The top of a crane post, a closed 300 mm square tube with an 8 mm wall, has to receive two beams that meet at the corner. From the post's axis, with x outward across the aisle and y outward along it, the long beam's 10 mm flange has 22 mm holes at x = −180 and −110, y = ±95, and the short beam's has them at x = 22 and 118, y = ±185. The long beam presses down with up to 60 kN and the short one passes about 67 kN m of bending along y into the post after a buffer blow; 40 are needed a year, and nobody can reach inside the tube.

Two of the long beam's bolts stand over the closed tube, where no nut could be held, so all eight holes are tapped M20 in the plate itself. I choose 25 mm S355: an M20 × 30 bolt through the 10 mm flange then has 20 mm of thread.

The short beam sets the bolt load. Its two pairs are 370 mm apart, so 67 kN m gives about 181 kN a pair, or 91 kN a bolt. These bolts sit only 35 mm outside the post's walls, which keeps the bending of the plate small.

The plate is 430 by 610 mm. Its inner edge lies 35 mm beyond the short beam's bolts, and it reaches 80 mm past the long beam's. On the outer side it runs on to 390 mm, farther than the bolts ask. It is laser-cut, welded to the post and tapped afterwards.

CAD program (CadQuery, mm):

```python
"""Post cap."""

import cadquery as cq

SIDES = (-1, 1)
LIGHT = 10
HEAVY = 25
POST_X = 3250
POST_Y = 1560
POST = 300
INNER_X = POST_X - POST / 2
HEAD_SEAT_X = INNER_X + LIGHT / 2  # a diaphragm and two stiffeners stand over the post's inner wall
HEAD_BOLTS = [(HEAD_SEAT_X + a * 35, b * 95) for a in SIDES for b in SIDES]  # close beside the stiffeners and webs
TIE_X = 3320
TIE_BOLTS = [(a * 48, POST_Y + b * (POST / 2 + 35)) for a in SIDES for b in SIDES]  # close beside the post's walls


def span(x0, x1, y0, y1):
    return [(x0, y0), (x1, y0), (x1, y1), (x0, y1)]


def plate(outline, thick, *holes):
    """A profile-cut plate about z = 0. holes: (diameter, places)."""
    profile = cq.Workplane("XY").polyline(outline).close()
    for d, spots in holes:
        profile = profile.pushPoints(spots).circle(d / 2)
    return profile.extrude(thick / 2, both=True)


bolts = [(x - POST_X, y) for x, y in HEAD_BOLTS] + [(TIE_X + x - POST_X, y - POST_Y) for x, y in TIE_BOLTS]

result = plate(span(-260, 170, -220, 390), HEAVY, (20, bolts))
```
